- Joins the two posts of a ball shooter's upper head, below its flywheels, and carries a small driven roller.
- Datum: the middle of the roller's axis; x along it, y up.
- Above are two aluminium shelves, undersides at y = 147.4. Each is free for a joint between x = 61 and 87, either side, outside the screw heads.
- The flywheels lie within x = ±45 and reach down to y = 85.8.
- The roller's two bearing blocks are centred at x = ±74, each with M5 screws at y = ±24. Their feet lie 14.5 mm behind the axis.
- The roller must move 3 mm up and down to tension its belt, whatever distortion the assembly has.
- The posts' back faces are 22.5 mm behind the axis; no screw head may stand out beyond them.
- A ball pushes the roller backwards with about 120 N.
- One a year.

Everything this part joins lies in one plane, between the blocks' feet and the posts' backs. That leaves exactly 8 mm, so a flat 8 mm plate fills it. 6061-T6 welds to the aluminium shelves.

Two 22 mm legs run from the shelves down past the bearing blocks, at x = 63 to 85. They pass outside the flywheels and keep off the screw heads. A 24 mm bar joins them, 6 mm under the wheels.

The legs bend like cantilevers from their welds. With 60 N each at 147 mm, the stress is 38 MPa, acceptable even in weld-softened metal.

Four slots, 6 mm wide, give the roller its 3 mm each way. Round each slot the back is milled 4 mm deep and 12 mm wide, so a washer and a button head lie below the surface. The laser cuts outline and slots; only the recesses need the mill.

The model, in OpenSCAD:

```openscad
// Head yoke: two legs from the shelves to the pillow blocks of the kicker, the small driven roller, and a bar under the flywheels.
//
// x and y are from the middle of the roller's axis, y up; z = 0 is the yoke's back, 22.5 mm behind that axis, and z points forward.

$fn = 96;
eps = 0.01;

INCH = 25.4;
WALL = 3.2;
WHEEL_R = 4 * INCH;
TUBE = INCH;
UPPER_Z = 820.6;
PILLOW_H = 14.5;
PILLOW_BOLTS = 24;
UPPER_RING = [220, 13, [0, 90, 180, 270]];
PLATE_Z = UPPER_Z + TUBE + UPPER_RING[1];
PLATE = 5;
PLATE_TOP = PLATE_Z + PLATE;
POST_W = 1.5 * INCH;
POST_X = [-193, 196];
POST_L = [12 * INCH, 5 * INCH];
FLY_X = [-195.5, 196];
FLY_DROP = 23;
SHELF_H = 12;
BLOCK_DOWN = 28;
FLYWHEELS = [for (i = [0, 1]) [FLY_X[i], PLATE_TOP + WALL + POST_L[i] - FLY_DROP]];

// it ties the tall posts under their wheels, and carries the kicker
YOKE = 8;
YOKE_LEG = [63, 85];
YOKE_BAR = 24;
YOKE_GAP = 6;
KICKER_C = 187.5;

// the kicker slides 3 each way to tension its belt; its screws' heads lie sunk in the yoke's back
KICKER_SET = 3;
YOKE_SLOT = 6;
YOKE_RECESS = 12;
YOKE_SINK = 4;
KICKER_X = POST_X[0] - POST_W / 2 + YOKE + PILLOW_H;
KICKER_Y = (YOKE_LEG[0] + YOKE_LEG[1]) / 2;
KICKER = [KICKER_X, FLYWHEELS[0][1] - sqrt(pow(KICKER_C, 2) - pow(KICKER_X - FLY_X[0], 2))];

inside = YOKE_LEG[0];
outside = YOKE_LEG[1];
top = FLYWHEELS[0][1] - KICKER[1];
below = PILLOW_BOLTS + KICKER_SET + (outside - inside) / 2;
corner_r = 6;

// A long hole between two centres, from z = 0 up to top.
module slot_top(width, a, b, top) {
    translate([0, 0, -eps])
        linear_extrude(top + eps)
            hull()
                for (p = [a, b])
                    translate(p) circle(d = width);
}

module outline() {
    // rounds the inside corners only
    offset(r = -corner_r) offset(delta = corner_r) {
        for (x = [-outside, inside])
            translate([x, -below])
                square([outside - inside, top - BLOCK_DOWN - SHELF_H + below]);
        translate([-KICKER_Y, top - WHEEL_R - YOKE_GAP - YOKE_BAR])
            square([2 * KICKER_Y, YOKE_BAR]);
    }
}

difference() {
    linear_extrude(YOKE) outline();
    for (s = [-1, 1], t = [-1, 1]) {
        x = s * KICKER_Y;
        y = t * PILLOW_BOLTS;
        slot_top(YOKE_SLOT, [x, y - KICKER_SET], [x, y + KICKER_SET], YOKE + eps);
        slot_top(YOKE_RECESS, [x, y - KICKER_SET], [x, y + KICKER_SET], YOKE_SINK);
    }
}
```
